This is the base of a palm-sized robot car; it carries everything else. Origin under its middle, x forward, y left, z up from the underside, in mm.

- Cover: meets it at z = 3.2. Outline 79.8 x 63.8, plus steps 8 long, 31.8 wide in front and 47.8 behind; walls 1.5. Its screw bosses are at (44, ±12), (-44, ±20) and (17, ±28.3).
- Axles at z = 9.6: rear carriers, 8.8 across, at x = -31.5, with inner ends 12.6 wide at y = ±7; front stubs, 6 across, at x = 26.5.
- Motors: 12 high, 10 thick, from y = ±3.4 to ±27.4.
- Four AAA cells, crosswise between the axles, over a door of 47.2 x 50.8 with an M2 screw at (-25.5, 0) and, at its front edge, two tabs 6 wide and 1.4 thick at y = ±7, which hook over the floor.
- Circuit board: underside at z = 7.2, fixed at (35.3, ±26.5). Under it hang a slide switch at (32, -8), whose lever of 2 x 1.5 moves 2 along x, and a 3 mm lamp at (28, -12.2); the floor needs an opening for each.
- Bricks from below: pitch 8, studs 4.88 x 1.7.

A lean puts 43 N on each front wheel, at y = ±46. With the door open, only the cells and their contacts may be within reach. 20,000 a year.

Bricks must grip it, and many parts must find their places on it, so it is one ABS injection moulding. It takes drives, axles and board from above, and the cells from below.

The floor is a brick plate, 3.2 mm high with tubes underneath. Eight studs on top press 0.04 mm into the cover's walls and locate it; screws pass up through the four at the corners.

Tongues rise to the axles and hold them in half bores, 8.9 mm for the carriers and 6.3 mm for the stubs. Each stub gets two, 8.15 mm apart. Leaning then pushes the inner one down with 43 x 15.3 / 8.15 = 81 N. The tongues' flanks lean 5 degrees, so that the cover's slots close over them without rubbing.

The cells lie in saddles in a bay that opens down to the door; its 1.3 mm roof has only narrow slits, for the battery's tags and a ribbon. Low ribs seat the motors at z = 3.6, and a stop stands behind them. Ribs have half a degree of draft.

The model, in FreeCAD:

```python
"""Lower housing."""

import math

import FreeCAD as App
import Part
from FreeCAD import Vector

PITCH = 8
PLATE = 3.2
BRICK_PLAY = 0.1  # a side
STUD_D = 4.88
STUD_H = 1.7
STUD_EDGE_R = 0.2
TUBE_D = 6.5
TUBE_BORE = 4.6  # 0.2 under a brick's, so that the wall fills; studs grip the outside
TUBE_H = 1.8
LEAD_IN = 0.3
WALL = 1.5
DRAFT = 1
RIB = 1.2
RIB_DRAFT = 0.5
SHUT_OFF = 3  # draft where the mould's halves shut on each other
HALF_L = 5 * PITCH - BRICK_PLAY
HALF_W = 4 * PITCH - BRICK_PLAY
HITCH_X = 5.5 * PITCH
HITCH_END = 6 * PITCH - BRICK_PLAY
HITCHES = ((1, 4), (-1, 6))  # end of the car, studs
SEAM_Z = PLATE
DECK_Z = 7 * PLATE
STUD_TOP_Z = SEAM_Z + STUD_H  # studs of the lower housing locate the upper by its walls
SEAM_BEVEL = 0.25
COIN_NOTCH_W = 8  # for repair: with the screws out, a coin here levers the upper housing off the studs that it grips
COIN_NOTCH_H = 1.5
COIN_NOTCH_X = 47.2
AXLE_Z = 3 * PLATE
REAR_X = -31.5
FRONT_X = 26.5
TONGUE_Y = HALF_W - SEAM_BEVEL  # tongues of the lower housing close the slots by which the upper goes over the axles
TONGUE_T = 1.9
TONGUE_LEAN = 5
TONGUE_PLAY = 0.15
BEARINGS = ((REAR_X, 11.4, 8.9), (FRONT_X, 9, 6.3))  # place, width of the tongue, bore
INNER_BEARING_Y = 21.6  # the stub axle's second bearing
MOTOR_W = 12
MOTOR_T = 10
GEARBOX_L = 9
CAN_L = 15
MOTOR_Y = 27.4  # the gearbox's face
MOTOR_END_Y = MOTOR_Y - GEARBOX_L - CAN_L
CRADLE_PLAY = 0.1
MOTOR_END_PLAY = 0.2
CARRIER_TAIL_Y = 7
CHEEK_HALF_W = 6.3  # outside, at the tail
CHEEK_FIN_L = 5
LOCATOR_Z = 4.8
END_STOP = (-4, 13)  # behind the axle, top
PILOT_D = 1.7
BOSS_D = 4.8
HOUSING_SCREW_HEAD_D = 3.8
HOUSING_SCREW_SUNK = 0.1
M2_CLEARANCE_D = 2.4
SIDE_SCREW_AT = (17, 28.3)  # close to the stub axles' inner bearings
DOOR_STUDS = 6
DOOR_HALF = (23.6, 25.4)
DOOR_PLAY = 0.2
LEDGE_W = 1.1  # the step round the door's opening
LEDGE_Z = 4.4
TAB_Y = 7
TAB_W = 6
TAB_T = 1.4
DOOR_SCREW_AT = (-25.5, 0)
DOOR_EAR_R = 2.9
CLIP_ROOM = (4.4, 5.9)  # diameter, top
INSERT = (3, 3)  # diameter, length; melted in from above, so that the screw draws it onto a shoulder
INSERT_TAPER = 1.5  # degrees, of its hole: what the knurl melts into
INSERT_Z = 10
CELL_D = 10.3
CELL_L = 44.3
CELL_PITCH = 10.8
CELL_Z = 9
SADDLE_R = 5.3
SADDLE_Y = 12
SADDLE_Z = 11.5
BAY_HALF_L = 21.8
BAY_Z = 14.6
ROOF_Z = 15.9
BAY_CORNER_R = RIB / 2  # inside, between the roof and the long walls
RIBBON = (8, 0.2)  # width, thickness
RIBBON_X = 20.3  # where it goes through the roof
RIBBON_Y = -7
CONTACT_T = 0.3
CONTACT_SLOT = 0.4
DIMPLE = (2, 0.7)  # top, height; its foot centres the spring
TAG = (3.2, 4.3)  # width, height
LIP_W = 3.2
SPRING_FITTED = 4.2
CONTACT_Y = (DIMPLE[1] + CELL_L + SPRING_FITTED) / 2 + CONTACT_T  # the contacts' backs
CELL_X = [CELL_PITCH * (k - 1.5) for k in range(4)]
LINKS = ((-CELL_PITCH, 1), (0, -1), (CELL_PITCH, 1))  # x, side
END_CONTACTS = ((CELL_X[0], -1), (CELL_X[3], -1))
LEAD_SLOT_W = 1
LEAD_GUIDE_X = (-12, 2)
LEAD_GUIDE_Z = 20.4  # too close under the deck for a lead to leave
MOTOR_LANE_Y = 1.6  # the ways over the bay's roof
BATTERY_LANE_Y = -20
BOARD_Z = 7.2
BOARD_SCREWS = ((35.3, -26.5), (35.3, 26.5))
BOARD_LEDGE_X = 24.6
BOARD_LEDGE_Y = (-18, 0, 18)
SWITCH_AT = (4 * PITCH, -PITCH)  # in the place of a tube
SWITCH_LEVER = (2, 1.5, 3)
SWITCH_TRAVEL = 2
LAMP_AT = (28, -12.2)
LAMP_HOLE_D = 3.4
SIDES = (-1, 1)  # right, left


def slope(degrees):
    return math.tan(math.radians(degrees))


def row(count, pitch=PITCH):
    return [pitch * (k - (count - 1) / 2) for k in range(count)]


def hitch_half(studs):
    return studs * PITCH / 2 - BRICK_PLAY


CORNER_PLACES = [(end * HITCH_X, side * row(studs)[-1]) for end, studs in HITCHES for side in SIDES]
INNER_STUD_PLACES = [*CORNER_PLACES, *[(-HITCH_X, y) for y in row(4)]]
SIDE_SCREW_PLACES = [(SIDE_SCREW_AT[0], side * SIDE_SCREW_AT[1]) for side in SIDES]
HOUSING_SCREW_PLACES = CORNER_PLACES + SIDE_SCREW_PLACES
TUBE_PLACES = [*[(end * 4 * PITCH, y) for end in SIDES for y in row(7) if (end * 4 * PITCH, y) != SWITCH_AT],
               *[(end * 5 * PITCH, y) for end, studs in HITCHES for y in row(studs - 1)]]
OPENING_X, OPENING_Y = (half + DOOR_PLAY for half in DOOR_HALF)
THRUST_Y = TONGUE_Y - TONGUE_T


def union(shapes):
    return shapes[0].multiFuse(shapes[1:]).removeSplitter()


def block(x0, x1, y0, y1, z0, z1, draft=0):
    """A block between its faces; with draft it narrows from z0 to z1."""
    x0, x1 = sorted((x0, x1))
    y0, y1 = sorted((y0, y1))
    low, high = sorted((z0, z1))
    if not draft:
        return Part.makeBox(x1 - x0, y1 - y0, high - low, Vector(x0, y0, low))
    d = (high - low) * slope(draft)
    foot, head = (x0, x1, y0, y1), (x0 + d, x1 - d, y0 + d, y1 - d)
    if z1 < z0:
        foot, head = head, foot
    # a wedge tapers along its y, which is then turned upright
    wedge = Part.makeWedge(foot[0], low, -foot[3], -head[3], head[0],
                           foot[1], high, -foot[2], -head[2], head[1])
    return wedge.rotated(Vector(0, 0, 0), Vector(1, 0, 0), 90)


def pins(d, z0, z1, places, draft=0):
    """Upright round pins with diameter d at z0; with draft they narrow towards z1."""
    low, high = sorted((z0, z1))
    if not draft:
        return [Part.makeCylinder(d / 2, high - low, Vector(x, y, low)) for x, y in places]
    foot, head = d / 2, d / 2 - (high - low) * slope(draft)
    if z1 < z0:
        foot, head = head, foot
    return [Part.makeCone(foot, head, high - low, Vector(x, y, low)) for x, y in places]


def long_top_edges(shape, z):
    """The edges along y at height z."""
    return [e for e in shape.Edges if e.BoundBox.ZMin > z - 0.01 and e.BoundBox.XLength < 0.01]


def floor_plan(height, inset=0):
    """The outline of body and hitches, from the underside up."""
    long, wide = HALF_L - inset, HALF_W - inset
    parts = [block(-long, long, -wide, wide, 0, height)]
    for end, studs in HITCHES:
        half = hitch_half(studs) - inset
        parts.append(block(0, end * (HITCH_END - inset), -half, half, 0, height))
    return union(parts)


def tongue(x, half, top):
    """A tongue with leaning flanks, from the seam up, through the whole width."""
    foot = half + (top - SEAM_Z) * slope(TONGUE_LEAN)
    corners = [(x - foot, SEAM_Z), (x + foot, SEAM_Z), (x + half, top), (x - half, top), (x - foot, SEAM_Z)]
    outline = Part.makePolygon([Vector(px, -HALF_W, pz) for px, pz in corners])
    return Part.Face(outline).extrude(Vector(0, 2 * HALF_W, 0))


def tubes(places):
    """The underside's tubes, which grip between four studs."""
    return [outside.cut(bore) for outside, bore in zip(pins(TUBE_D, 0, TUBE_H, places), pins(TUBE_BORE, 0, TUBE_H, places))]


def door_outline(z0, z1, more=0):
    """The battery door with the ear for its screw."""
    long, wide = DOOR_HALF[0] + more, DOOR_HALF[1] + more
    x, y = DOOR_SCREW_AT
    r = DOOR_EAR_R + more
    corners = [(x, y - r), (-long, y - r), (-long, -wide), (long, -wide),
               (long, wide), (-long, wide), (-long, y + r), (x, y + r)]
    sides = Part.makePolygon([Vector(px, py, z0) for px, py in corners])
    ear = Part.Arc(Vector(x, y + r, z0), Vector(x - r, y, z0), Vector(x, y - r, z0)).toShape()
    return Part.Face(Part.Wire(sides.Edges + [ear])).extrude(Vector(0, 0, z1 - z0))


def axle_bore(x, d):
    return Part.makeCylinder(d / 2, 2 * HALF_W, Vector(x, -HALF_W, AXLE_Z), Vector(0, 1, 0))


def stud():
    knob = Part.makeCylinder(STUD_D / 2, STUD_H)
    return knob.makeFillet(STUD_EDGE_R, [e for e in knob.Edges if e.CenterOfMass.z > STUD_H - 0.01])


def rib(x0, x1, y0, y1, top, foot=SEAM_Z):
    """A drafted rib that stands on the floor."""
    return block(x0, x1, y0, y1, foot, top, RIB_DRAFT)


def bearing_tongues():
    """Half bores: one under each axle carrier's tube, and two under each stub axle."""
    outlines = union([tongue(x, wide / 2, AXLE_Z - TONGUE_PLAY) for x, wide, _ in BEARINGS])
    walls, locators = [], []
    for side in SIDES:
        walls.append(rib(-HALF_L, HALF_L, side * THRUST_Y, side * TONGUE_Y, DECK_Z))
        walls.append(rib(BAY_HALF_L + RIB / 2, HALF_L, side * INNER_BEARING_Y, side * (INNER_BEARING_Y + TONGUE_T), DECK_Z))
        locators.append(rib(FRONT_X - RIB / 2, FRONT_X + RIB / 2, side * (INNER_BEARING_Y + WALL / 2), side * (TONGUE_Y - WALL / 2), LOCATOR_Z))
    tongues = union([union(walls).common(outlines), *locators])
    return tongues.cut([axle_bore(x, bore) for x, _, bore in BEARINGS])


def drive_seats():
    """Seats for the motors and for the tails of the axle carriers, corners that locate those tails, and the motors' end stop."""
    seat_z, flank = AXLE_Z - MOTOR_W / 2, CHEEK_HALF_W + 1.5 * CRADLE_PLAY
    tail, end = CARRIER_TAIL_Y - CRADLE_PLAY, MOTOR_END_Y - MOTOR_END_PLAY
    seats = []
    for side in SIDES:
        seats.append(rib(REAR_X - flank - RIB / 2, REAR_X + flank + RIB / 2, side * (tail - RIB / 2), side * (tail + RIB), seat_z))
        for y in (MOTOR_Y - GEARBOX_L, MOTOR_Y - WALL):
            seats.append(rib(REAR_X - MOTOR_T / 2 + LEAD_IN, REAR_X + MOTOR_T / 2 - LEAD_IN, side * y, side * (y + RIB), seat_z))
        for end_way in SIDES:
            outer = REAR_X + end_way * (flank + RIB)
            seats.append(rib(REAR_X + end_way * flank, outer, side * (tail - RIB), side * (tail + CHEEK_FIN_L), LOCATOR_Z))
            seats.append(rib(REAR_X + end_way * (MOTOR_T / 2 - LEAD_IN), outer, side * (tail - RIB), side * tail, LOCATOR_Z))
    seats.append(rib(REAR_X + END_STOP[0], REAR_X + END_STOP[0] + RIB, -end, end, END_STOP[1]))
    return union(seats)


def cell_bay():
    """The bay from outside: the step round the door, walls and roof, the door screw's boss, and slotted guides for the leads."""
    outer_x, outer_y = BAY_HALF_L + RIB, CONTACT_Y + RIB + 0.1
    hood = rib(-outer_x, outer_x, -outer_y, outer_y, ROOF_Z)
    hood = hood.makeFillet(BAY_CORNER_R + RIB, long_top_edges(hood, ROOF_Z))
    step = door_outline(SEAM_Z, LEDGE_Z, DOOR_PLAY + LEDGE_W)
    parts = [hood]
    for side in SIDES:
        y = side * TAB_Y
        step = step.cut(block(BAY_HALF_L, HALF_L, y - TAB_W / 2 - DOOR_PLAY, y + TAB_W / 2 + DOOR_PLAY, SEAM_Z, SEAM_Z + PLATE))
        parts.append(rib(SIDE_SCREW_AT[0] - BOSS_D / 2, SIDE_SCREW_AT[0] + BOSS_D / 2, side * OPENING_Y, side * (HALF_W - WALL - DOOR_PLAY), LEDGE_Z))
    parts += pins(2 * (MOTOR_END_Y - MOTOR_END_PLAY), SEAM_Z, INSERT_Z, [DOOR_SCREW_AT], RIB_DRAFT)
    slots = []
    for x in LEAD_GUIDE_X:
        for lanes in ((-MOTOR_LANE_Y, MOTOR_LANE_Y), (BATTERY_LANE_Y,)):
            parts.append(rib(x - RIB / 2, x + RIB / 2, lanes[0] - LEAD_SLOT_W / 2 - RIB, lanes[-1] + LEAD_SLOT_W / 2 + RIB, LEAD_GUIDE_Z, ROOF_Z))
            for y in lanes:
                slots.append(block(x - RIB, x + RIB, y - LEAD_SLOT_W / 2, y + LEAD_SLOT_W / 2, ROOF_Z, DECK_Z, -RIB_DRAFT))
    return union([step, *parts]).cut(slots).removeSplitter()


def bay_room():
    """The room for the cells, round the saddles and the lips that hold the contacts."""
    lip = CONTACT_Y - CONTACT_SLOT
    long = BAY_HALF_L - (BAY_Z - SEAM_Z) * slope(RIB_DRAFT)
    saddles = union([block(-HALF_L, HALF_L, side * SADDLE_Y - RIB / 2, side * SADDLE_Y + RIB / 2, BAY_Z, SADDLE_Z, RIB_DRAFT) for side in SIDES])
    saddles = saddles.cut([Part.makeCylinder(SADDLE_R, 2 * CONTACT_Y, Vector(x, -CONTACT_Y, CELL_Z + CELL_D / 2 - SADDLE_R), Vector(0, 1, 0)) for x in CELL_X])
    room = block(-long, long, -CONTACT_Y, CONTACT_Y, BAY_Z, SEAM_Z, -RIB_DRAFT)
    room = room.makeFillet(BAY_CORNER_R, long_top_edges(room, BAY_Z))
    room = room.cut(saddles)
    lips = []
    for side in SIDES:
        for x in row(5, CELL_PITCH):
            if (x, side) not in LINKS:
                lips.append(block(x - RIB / 2, x + RIB / 2, side * (lip - RIB / 2), side * (CONTACT_Y + RIB / 2), BAY_Z, LEDGE_Z, RIB_DRAFT))
                lips.append(block(x - LIP_W / 2, x + LIP_W / 2, side * (lip - RIB), side * lip, BAY_Z, LEDGE_Z, RIB_DRAFT))
    return room.cut(union(lips))


def top_side_cuts(reach=HITCH_END + 1):
    """The coin notch, and the pilot holes and openings that come from above."""
    x, y = SWITCH_AT
    long, wide = SWITCH_LEVER[0] + SWITCH_TRAVEL + 1, SWITCH_LEVER[1] + 1
    notch_z = SEAM_Z - COIN_NOTCH_H
    cuts = [block(COIN_NOTCH_X, reach, -COIN_NOTCH_W / 2, COIN_NOTCH_W / 2, notch_z, notch_z + PLATE, -SHUT_OFF)]
    cuts.append(block(x - long / 2, x + long / 2, y - wide / 2, y + wide / 2, TUBE_H, SEAM_Z))  # for the switch's lever
    cuts += pins(LAMP_HOLE_D, TUBE_H, SEAM_Z, [LAMP_AT])  # for the lamp
    cuts += pins(PILOT_D, TUBE_H, BOARD_Z, BOARD_SCREWS, -RIB_DRAFT)
    for x, y in BOARD_SCREWS:
        cuts.append(Part.makeCone(PILOT_D / 2, PILOT_D / 2 + LEAD_IN, LEAD_IN, Vector(x, y, BOARD_Z - LEAD_IN)))
    cuts += pins(INSERT[0], INSERT_Z, INSERT_Z - INSERT[1], [DOOR_SCREW_AT], INSERT_TAPER)
    cuts += pins(M2_CLEARANCE_D, INSERT_Z, CLIP_ROOM[1], [DOOR_SCREW_AT])
    for x, side in END_CONTACTS:  # for the tags and for the ribbon
        cuts.append(block(x - TAG[0] / 2 - DOOR_PLAY, x + TAG[0] / 2 + DOOR_PLAY, side * CONTACT_Y, side * (CONTACT_Y - RIB), BAY_Z, ROOF_Z))
    cuts.append(block(RIBBON_X - RIB / 2, RIBBON_X + RIB / 2, RIBBON_Y - RIBBON[0] / 2 - DOOR_PLAY, RIBBON_Y + RIBBON[0] / 2 + DOOR_PLAY, BAY_Z, ROOF_Z))
    return union(cuts)


def underside_cores():
    """The door's opening with the bay over it, the rooms for the door's tabs and clip, and the housing screws' countersunk holes."""
    head_r, hole_r = HOUSING_SCREW_HEAD_D / 2 + HOUSING_SCREW_SUNK, M2_CLEARANCE_D / 2
    cores = [door_outline(0, SEAM_Z, DOOR_PLAY), bay_room()]
    for side in SIDES:
        half = TAB_W / 2 + DOOR_PLAY
        cores.append(block(BAY_HALF_L - RIB, DOOR_HALF[0], side * TAB_Y - half, side * TAB_Y + half, SEAM_Z, SEAM_Z + TAB_T + LEAD_IN, SHUT_OFF))
    cores += pins(CLIP_ROOM[0], SEAM_Z, CLIP_ROOM[1], [DOOR_SCREW_AT], DRAFT)
    for places, top in ((CORNER_PLACES, STUD_TOP_Z), (SIDE_SCREW_PLACES, LEDGE_Z)):
        cores += pins(M2_CLEARANCE_D, top, TUBE_H, places, -DRAFT)
    for x, y in HOUSING_SCREW_PLACES:
        cores.append(Part.makeCone(head_r, hole_r, head_r - hole_r, Vector(x, y, TUBE_H)))
    return union(cores)


knob = stud()
clutch = DOOR_STUDS * PITCH / 2 + BRICK_PLAY + WALL
housing = floor_plan(SEAM_Z)
housing = housing.makeChamfer(SEAM_BEVEL, [e for e in housing.Edges if e.BoundBox.ZMin > SEAM_Z - 0.01])
# the underside takes studs like a brick-system plate
housing = housing.cut(floor_plan(TUBE_H, WALL))
parts = tubes(TUBE_PLACES)
parts.append(block(-clutch, clutch, -OPENING_Y, OPENING_Y, 0, TUBE_H))
parts += [knob.translated(Vector(x, y, SEAM_Z)) for x, y in INNER_STUD_PLACES]
housing = union([housing, *parts])
housing = union([housing, bearing_tongues()])
housing = union([housing, drive_seats()])
housing = union([housing, cell_bay()])
parts = pins(BOSS_D, SEAM_Z, BOARD_Z, BOARD_SCREWS, RIB_DRAFT)
for y in BOARD_LEDGE_Y:
    parts.append(rib(BAY_HALF_L + RIB / 2, BOARD_LEDGE_X, y - RIB / 2, y + RIB / 2, BOARD_Z))
housing = union([housing, *parts])
housing = housing.cut(top_side_cuts())
housing = housing.cut(underside_cores())

result = housing.removeSplitter()
Part.show(result)
```
